- Sliding ring that locks four latches shut round a tanker adapter. Sizes are radii; heights are from the coupler's flange face, with the ring pulled back.
- Runs on two lands of the body: 85.2 (height 63 to 68) and 99.7 (143.5 to 160). Between them the body reaches 93.
- Moves 11 mm forward, to a shoulder at 160.
- Forward, it must cover the latch heels, which reach 93.6 between heights 133 and 142.5. Each pushes out with about 6 kN, or 9 kN in a pressure kick.
- Back, the spread heels must hold it against 100 N of springs.
- A lever moves it from both sides at height 53. Its jaws are 5.6 mm wide and run from 93 mm out to a floor at 102 mm.
- A cam on the handle, 92 to 103 mm out, works against its rear face at 50.5.
- Gripped and knocked outdoors; solvent splashes.
- 1,500 a year.

Steel heels press hard on this ring's bore, and it lives outdoors, so it is 316. The ribbed shape is investment cast, then bored in one chucking and passivated.

The bores step from 85.5 to 94 to 100 mm and widen toward the mouth, so one plug forms them in the wax. The 85.5 and 100 mm bores run on the body with 0.3 mm of radial play. The 94 mm bore locks the heels with 0.4 mm to spare.

The step at height 132 has a groove that the spread heels hook into. Its wall slopes at 45 degrees to hold the collar, and eases to 30 degrees at the top so that the heels can climb out.

The sleeve and band are 4 to 4.5 mm thick, stiffened by two beads and eight ribs with sloping flanks. At the rear a lip, 5 mm thick and 101 mm in radius, runs in the lever's jaws and meets the cam.

The model, in FreeCAD:

```python
"""Collar."""

import math

import FreeCAD as App
import Part
from FreeCAD import Vector

LIP_R, LIP_Z, LIP_T, COLLAR_R, COLLAR_TOP, STEP_Z = 101, 50.5, 5, 108, 149, 132
SLEEVE_R, BAND_R, BEADS, RIBS = 90, 98, (99, 123), 8
ROOT_W, ROOT_H = 1.5, 2  # the step at the root of the lip
COLLAR_OUTSIDE = [(LIP_R, LIP_Z, 2), (LIP_R, LIP_Z + LIP_T, 2), (SLEEVE_R + ROOT_W, LIP_Z + LIP_T, 0.5), (SLEEVE_R + ROOT_W, LIP_Z + LIP_T + ROOT_H, 0.8),
                  (SLEEVE_R, LIP_Z + LIP_T + ROOT_H, 0.5), (SLEEVE_R, 86, 10), (BAND_R, BEADS[0] - 2.2), (101, BEADS[0] - 2, 1.8), (101, BEADS[0] + 2, 1.8), (BAND_R, BEADS[0] + 2.2), (BAND_R, BEADS[1] - 2.2),
                  (101, BEADS[1] - 2, 1.8), (101, BEADS[1] + 2, 1.8), (99, BEADS[1] + 2.2), (104, 132, 6), (104, 142.5, 2), (COLLAR_R, 143, 1.5), (COLLAR_R, COLLAR_TOP, 1.5)]
COLLAR_BORES = [(100, COLLAR_TOP), (100, STEP_Z), (94, STEP_Z), (94, 97.5), (85.5, 97.5), (85.5, LIP_Z + 2), (87.5, LIP_Z)]
CATCH = [(98.8, STEP_Z), (98.5, STEP_Z - 2.4), (97.2, STEP_Z - 2.4), (95.9, STEP_Z - 1.1)]
COLLAR_RIB = [(SLEEVE_R - 1, 85), (SLEEVE_R + 0.6, 85), (100.7, 97, 5), (100.7, 123, 3), (106.8, 132, 6), (106.8, 144), (101, 144), (101, 131), (95, 122), (95, 96)]
RIB_TOP_W, RIB_FOOT_W = 8, 16


def outline(points):
    """A polygon; a third number rounds that corner."""
    vertices = [Vector(p[0], 0, p[1]) for p in points]
    corners = []
    for i, p in enumerate(points):
        corner = vertices[i]
        if len(p) == 2:
            corners.append([corner])
            continue
        radius = p[2]
        back = (vertices[i - 1] - corner).normalize()
        ahead = (vertices[(i + 1) % len(points)] - corner).normalize()
        half = back.getAngle(ahead) / 2
        reach = radius / math.tan(half)
        middle = corner + (back + ahead).normalize() * (radius / math.sin(half) - radius)
        corners.append([corner + back * reach, middle, corner + ahead * reach])
    edges = []
    for here, following in zip(corners, corners[1:] + corners[:1]):
        if len(here) == 3:
            edges.append(Part.Arc(*here).toShape())
        edges.append(Part.LineSegment(here[-1], following[0]).toShape())
    return Part.Face(Part.Wire(edges))


def section(rows):
    """A section closed to the axis."""
    return outline([(0, rows[0][1]), *rows, (0, rows[-1][1])])


def turned(face):
    return face.revolve(Vector(0, 0, 0), Vector(0, 0, 1), 360)


inside = [*COLLAR_BORES[:2], *CATCH, *COLLAR_BORES[2:]]

profile = outline(COLLAR_RIB)
rib = profile.translated(Vector(0, -RIB_TOP_W / 2, 0)).extrude(Vector(0, RIB_TOP_W, 0))
for side in (-1, 1):  # the flanks slope down into the sleeve
    flank = profile.translated(Vector(0, side * RIB_TOP_W / 2, 0))
    slope = Vector(-1, side, 0).normalize() * (1.41 * (RIB_FOOT_W - RIB_TOP_W) / 2)
    rib = rib.fuse(flank.extrude(slope))
rib = rib.removeSplitter()

collar = turned(section(COLLAR_OUTSIDE))
for i in range(RIBS):
    collar = collar.fuse(rib.rotated(Vector(0, 0, 0), Vector(0, 0, 1), i * 360 / RIBS))
collar = collar.cut(turned(section(inside)))

result = collar.removeSplitter()
Part.show(result)
```
